Each motor of a hexacopter stands inside a pod made of two plastic shells. Your part carries the motor and is clamped between the shells, whose seats will be made to suit its thickness.

Datum is the motor axis, with x outward along the arm.
- The motor's foot has four M3 threads on a 25 mm circle, on the x and y axes, 6 mm deep. A shaft clip turns in a 9 mm recess at its centre.
- The shells are joined by 4 mm sleeves at x = -31 and 27 mm, y = ±19.5 mm. They pass through your part and locate it.
- Below it, a cap with a flange 57 mm across closes a 54 mm well; your part must trap that flange all round.

Loads: 30 N along the axis and 0.7 N m about it. Mass counts. 3,000 a year.

Everything here lies in one plane, so a flat laser-cut blank does it: 6061-T6, 3 mm thick, tumbled and anodised.

A disc of 57.2 mm covers the cap's flange. Four ears, 9 mm wide, reach the sleeves, and 2 mm radii ease them into the disc. Their holes are 4.2 mm, close enough for the sleeves to locate the plate.

The motor's holes are 3.4 mm. Through 3 mm of plate, an M3 x 8 screw gets 5 mm of the foot's 6 mm thread. The 9 mm centre hole matches the recess for the clip, and four more 9 mm holes save weight.

Stress is low. Each ear carries about 7.5 N, 8 mm from its root: 60 / (9 x 3² / 6) = 4.4 MPa.

The model, in CadQuery:

```python
"""Motor plate."""

import math
import cadquery as cq

WELL_R = 27
POD_BOLTS = [(x, y) for x in (-31, 27) for y in (-19.5, 19.5)]
SLEEVE_NUT_D = 4
MOTOR_PLATE_T = 3
MOTOR_BOLTS = [(12.5, 0), (0, 12.5), (-12.5, 0), (0, -12.5)]


def track(a, b, width, height):
    """A round-ended strip of that width along a straight run."""
    dx, dy = b[0] - a[0], b[1] - a[1]
    return (
        cq.Workplane("XY")
        .center((a[0] + b[0]) / 2, (a[1] + b[1]) / 2)
        .slot2D(math.hypot(dx, dy) + width, width, math.degrees(math.atan2(dy, dx)))
        .extrude(height)
    )


plate = cq.Workplane("XY").circle(WELL_R + 1.6).extrude(MOTOR_PLATE_T)
for corner in POD_BOLTS:
    plate = plate.union(track((0, 0), corner, 9, MOTOR_PLATE_T))

plate = (
    plate.edges("|Z")
    .filter(lambda e: math.hypot(e.Center().x, e.Center().y) < WELL_R + 2 and abs(e.Center().y) > 1)
    .fillet(2)
)

plate = (
    plate.faces(">Z")
    .workplane(origin=(0, 0, 0))
    .hole(9)
    .polarArray(19, 45, 360, 4)
    .hole(9)
    .pushPoints(MOTOR_BOLTS)
    .hole(3.4)
    .pushPoints(POD_BOLTS)
    .hole(SLEEVE_NUT_D + 0.2)
)

result = plate
```
